A small servo's motor drives its first gear through this pinion. Take the motor's front face as z = 0. The bush, 3.6 mm across, stands up to 0.5. The steel shaft is 0.8 mm, with a straight knurl 0.85 over its ridges from z 0.6 to 1.14, then plain to its end at 2.4.

The gear has 58 teeth of module 0.165 at 25°, is 9.77 mm over the tips and turns 5.6 mm away between z 1.45 and 2.15. The ratio is 5.8 to 1. Another wheel turns from z 3.8 up and comes within 1.0 mm of the motor's axis.

It runs at up to 29,000 rpm in both directions and carries 0.9 mN m when the motor stalls. The teeth are lightly greased. Build rate: 500,000 a year.

The ratio fixes ten teeth, and at this module their root circle is only 1.33 mm across. On a 0.8 mm shaft that leaves about 0.26 mm of wall, too little to take a knurl. So the grip moves down into a plain hub, 2.8 mm across and 0.6 high, with 1 mm of wall round the shaft. Under the teeth the bore is 0.78 mm, a light press on the plain shaft, and the steel backs the thin wall.

The hub ends 0.25 mm below the gear. The teeth run on for 1.7 mm, past both faces of the wheel, so the mesh doesn't depend on the axial position. The hub does: it clears the bush under it by only 0.1 mm. The bore is blind: the pinion is pushed on until it bottoms on the shaft, which sets its height without a gauge.

It is moulded in nylon. The tooth load is small, 0.9 / 0.82 = 1.1 N. The closed end gives room for one central pin gate, away from the teeth.

CAD program (build123d, mm):

```python
"""Motor pinion. The hub grips the knurl; the plain end of the shaft, a light press fit, backs the teeth and bottoms in the bore.

Here z = 0 is the hub's underside, 0.6 mm above the motor's front face."""

from math import acos, cos, pi, radians, sin, tan
from build123d import *

EDGE = 0.12
OUTPUT_X, PIN_X = -5.6, 0.1
MOTOR_X = 5.7
STAGES = [(10, 58, MOTOR_X - PIN_X), (9, 38, PIN_X - OUTPUT_X), (9, 30, PIN_X - OUTPUT_X), (7, 22, PIN_X - OUTPUT_X)]
MODULES = [2 * centres / (pinion + wheel) for pinion, wheel, centres in STAGES]
PRESSURE_ANGLE = 25
FORMS = [(1.88, 1.3, 0.66), (1.93, 1.3, 0.71), (1.8, 1.24, 0.75), (1.78, 1.19, 0.7)]
ROOT_ROUND = 0.3  # in modules
TIP_CLEARANCE = 0.05
PINION_FACE = 1.7
PINION_CAP = 0.5
PINION_HUB_D = 2.8
PINION_HUB_H = 0.6
PINION_BORE_DEPTH = PINION_HUB_H + PINION_FACE - PINION_CAP
PINION_PRESS = 0.02  # on the plain shaft
MOTOR_SHAFT_D = 0.8
KNURL_D = 0.85
ON_FLOOR = (Align.CENTER, Align.CENTER, Align.MIN)


def polar(radius, angle):
    return radius * cos(angle), radius * sin(angle)


def level(z, down=False):
    """A sketch plane at a height, facing up or down."""
    return Plane((0, 0, z), x_dir=(1, 0, 0), z_dir=(0, 0, -1 if down else 1))


def teeth(plane, module, count, thickness, tip, mate_tip, turn=0.0):
    """Involute teeth with round roots; thickness, tip and the mate's tip are in modules at the pitch circle, and a tooth points along turn."""
    alpha, involute = radians(PRESSURE_ANGLE), lambda a: tan(a) - a
    pitch_r = module * count / 2
    base_r, tip_r, root_r = pitch_r * cos(alpha), pitch_r + tip * module, pitch_r - mate_tip * module - TIP_CLEARANCE
    start_r = root_r + ROOT_ROUND * module
    half = lambda r: thickness / count + involute(alpha) - involute(acos(min(base_r / r, 1)))
    radii = [start_r + (tip_r - start_r) * (k / 5) ** 1.3 for k in range(6)]
    step = 2 * pi / count
    with BuildSketch(plane) as outline:
        with BuildLine():
            for a in (radians(turn) + k * step for k in range(count)):
                rising, falling = ([polar(r, a + side * half(r)) for r in radii] for side in (-1, 1))
                Spline(*rising)
                ThreePointArc(rising[-1], polar(tip_r, a), falling[-1])
                Spline(*falling[::-1])
                ThreePointArc(falling[0], polar(root_r, a + step / 2), polar(start_r, a + step - half(start_r)))
        make_face()
    return outline.sketch


def pinion_teeth(plane, stage, facing):
    """A stage's pinion, with a gap facing its wheel."""
    count = STAGES[stage][0]
    return teeth(plane, MODULES[stage], count, *FORMS[stage], facing + 180 / count)


with BuildPart() as pinion:
    Cylinder(PINION_HUB_D / 2, PINION_HUB_H, align=ON_FLOOR)
    extrude(pinion_teeth(level(PINION_HUB_H), 0, 180), PINION_FACE)
    with Locations(level(0, down=True)):
        CounterSinkHole((MOTOR_SHAFT_D - PINION_PRESS) / 2, (KNURL_D + EDGE / 2) / 2, PINION_BORE_DEPTH, counter_sink_angle=60)

result = pinion.part
```
